Two M5 bolts hold the rear of a drone's centre wing down on a metal bearer. Each passes through a wooden hard point in the wing, and this part must let the bolt be tightened to about 3 kN without crushing the wood.

Take the bearer's top face as zero. The hard point has a 10 mm hole square to the bearer, and a level step round the hole at 14 mm. Above the step, the wing's upper skin has an 18.5 mm opening. In the worst gust the wing pulls upwards with 300 N at each bolt, and that force has to pass from the wood to the bolt head. The wing comes off for service, outdoors and in the wet. Yearly need: 300.

The bolt's clamp force should run through metal only, so the part is a flanged tube that stands on the bearer. I turn it from 6061-T6 bar, which stands up well to damp.

The shank is 9.9 mm, for a glue fit in the 10 mm hole, and the bore is 5.3 mm for the M5 bolt. With a 0.5 mm lead-in, 40 mm² stands on the bearer, so 3 kN gives 75 MPa, well under the alloy's yield.

The flange is 18 mm across, the most that passes the skin's opening with some play, and 2 mm thick. It lies on the wood's step, so lift presses the wood up against it: 300 N over 176 mm² is 1.7 MPa, which plywood takes easily. Step and flange add up to a length of 16 mm.

The model, in CadQuery:

```python
"""Rear wing bush."""

import cadquery as cq

LEAD_IN = 0.5
WING_BUSH_D = 10
WING_FLANGE = (18, 2)

SHANK = WING_BUSH_D - 0.1
LENGTH = 16
BORE = 5.3

flange_d, flange_length = WING_FLANGE

# A bored piece with a flange on z = 0 and a shank above it, which has a lead-in.
result = (
    cq.Workplane("XY")
    .circle(flange_d / 2)
    .extrude(flange_length)
    .union(cq.Workplane("XY").circle(SHANK / 2).extrude(LENGTH))
    .faces(">Z")
    .edges()
    .chamfer(LEAD_IN)
    .cut(cq.Workplane("XY").circle(BORE / 2).extrude(LENGTH))
)
```
